In a drone's outrunner motor this part joins the spinning magnet ring, the shaft and the propeller; heights here are measured down from the propeller's seat. The hub sits on that seat with four M3 screws on a 20 mm circle, the 8.03 mm shaft is pressed in from above with a 10 mm head resting on the seat, a 10 mm shim on the upper bearing touches at 8.5 mm, and the steel magnet ring, 66 mm inside and 69 outside, has its top at 7.5 mm. Windings of 58 mm diameter reach up to 9.5 mm and their 62 mm iron core to 12 mm. The magnets inside the ring begin at 12 mm and narrow it to 62.8 mm. The fixed column round the upper bearing, 22 mm across, ends at 9 mm. Under the hub, 37 mm off the axis, two M4 blade bolts hang down to 7.4 mm and their 7 mm nuts to 5.8 mm. It turns at up to 6,200 rpm with 105 N of lift and 4 N m, needs air for the windings, gets wet, and is stored at −20 °C; 12,000 a year.

Ring, shaft and propeller must run true to one another at 6,200 rpm, so the bell is turned. The shaft's bore and the ring's spigot are cut in one chucking. I choose 7075-T6 for light weight and strong M3 threads. It is anodised, as bare 7075 corrodes in the wet, the more so against steel; the sizes of bore and spigot hold after anodising.

The spigot is 4 mm deep and 66.06 mm across, for a 66 mm ring. From 20 to −20 °C aluminium shrinks about 0.03 mm more than steel over that diameter, so half of the press remains; adhesive backs it up.

The disc is 8.5 mm thick at the hub, which gives the shaft a long seat and the screws full threads. It slopes down to 1 mm where it lies over the magnet ring, as only torque is left to carry there, and so passes under the blade nuts with nearly 0.5 mm to spare. The flat underside clears the windings by 1 mm and the bearing's column by 0.5 mm; the spigot ends 0.5 mm above the magnets.

Eight 14.5 mm windows on a 46 mm circle let air through and take weight off, with about 3 mm of metal between them.

The model, in CadQuery:

```python
"""Rotor bell. z points up, with the propeller's seat at z = 52; the brief's heights run down from there."""

import cadquery as cq

MOTOR_R = 34.5
COLUMN_Z = (12, 43)
RING_IN, RING_Z = 33, (18, 44.5)
RING_SPIGOT, RING_SPIGOT_BORE, RING_PRESS = 4, 31.4, 0.06  # the ring is pressed and bonded onto the bell, and stays tight in frost
SHAFT_D = 8
SHIM_T = 0.5
BELL_Z, BELL_RIM, BELL_TOP, BELL_SEAT_R = COLUMN_Z[1] + SHIM_T, 45.5, 52, 14.5
BELL_WINDOWS, WINDOW_D, WINDOW_R = 8, 14.5, 23
HUB_SCREW_R, HUB_SCREW_D = 10, 3
LEAD_IN = 0.3
BELL_SPIGOT_R, BELL_LOW = RING_IN + RING_PRESS / 2, RING_Z[1] - RING_SPIGOT

bell = (
    cq.Workplane("XZ")
    .polyline([
        (SHAFT_D / 2, BELL_Z),
        (RING_SPIGOT_BORE, BELL_Z),
        (RING_SPIGOT_BORE, BELL_LOW),
        (BELL_SPIGOT_R - LEAD_IN, BELL_LOW),
        (BELL_SPIGOT_R, BELL_LOW + LEAD_IN),
        (BELL_SPIGOT_R, RING_Z[1]),
        (MOTOR_R, RING_Z[1]),
        (MOTOR_R, BELL_RIM),
        (BELL_SEAT_R, BELL_TOP),
        (SHAFT_D / 2 + LEAD_IN, BELL_TOP),
        (SHAFT_D / 2, BELL_TOP - LEAD_IN),
    ])
    .close()
    .revolve(360, (0, 0, 0), (0, 1, 0))
)

# hub screws and windows, all right through the web
holes = (
    cq.Workplane("XY", origin=(0, 0, BELL_Z - 1))
    .polarArray(HUB_SCREW_R, 45, 360, 4)
    .circle(HUB_SCREW_D / 2)
    .extrude(BELL_TOP - BELL_Z + 2)
)
windows = (
    cq.Workplane("XY", origin=(0, 0, BELL_Z - 1))
    .polarArray(WINDOW_R, 0, 360, BELL_WINDOWS)
    .circle(WINDOW_D / 2)
    .extrude(BELL_TOP - BELL_Z + 2)
)

result = bell.cut(holes).cut(windows)
```
